An idler gear on a toy rover turns on a fixed stem, and something has to stop it sliding off. Design that stop.

Datum: the stem's shoulder, measuring outward.
- Stem 3.2 mm in diameter. A six-sided peg, 2.0 mm long, stands on its shoulder: three edges lie on 2.7 mm and are meant to be crushed, three on 2.4 mm.
- Idler bore 3.4 mm. Its outer face has a recess 6.4 mm across, with the floor 0.15 mm below the shoulder, and turns round the stop.
- A road wheel turns on an axis 10.8 mm away. Its back is a cone, 7.3 mm in radius at 1.7 mm out and 11 mm at 5.2 mm out.
- The gears are spur, so side thrust is slight.
- A child presses it on by thumb, under 50 N.
- Quantity: 400,000 a year.

A plain ring does this. It must be wider than the idler's 3.4 mm bore and stand clear inside a 6.4 mm recess. At 5 mm it covers the bore's edge by 0.8 mm all round and leaves 0.7 mm to the recess wall. That gap matters because the ring is gated on its rim, and a stump of up to 0.5 mm still clears the turning gear.

The bore is 2.5 mm, so the peg's three high edges are crushed by 0.2 mm on the diameter while the other three pass free. I estimate 35 N to press it home. The wall is 1.25 mm, in ABS.

It is 2 mm thick and uses the whole peg. Its outer edge then stays about 0.65 mm from the wheel's cone, measured along the axis; at 2.7 mm thick it would touch. It seats on the shoulder, which keeps the 0.15 mm gap to the idler however hard the child pushes.

The part in CadQuery (millimetres):

```python
"""Collar. z points outward from the rover's middle; the stem's shoulder, the datum, is at z = 20.3."""

import cadquery as cq

SEAT_D = 2.5
COLLAR_D = 5
COLLAR_IN = 20.3
COLLAR_LENGTH = 2

result = (
    cq.Workplane("XY", origin=(0, 0, COLLAR_IN))
    .circle(COLLAR_D / 2)
    .circle(SEAT_D / 2)
    .extrude(COLLAR_LENGTH)
)
```
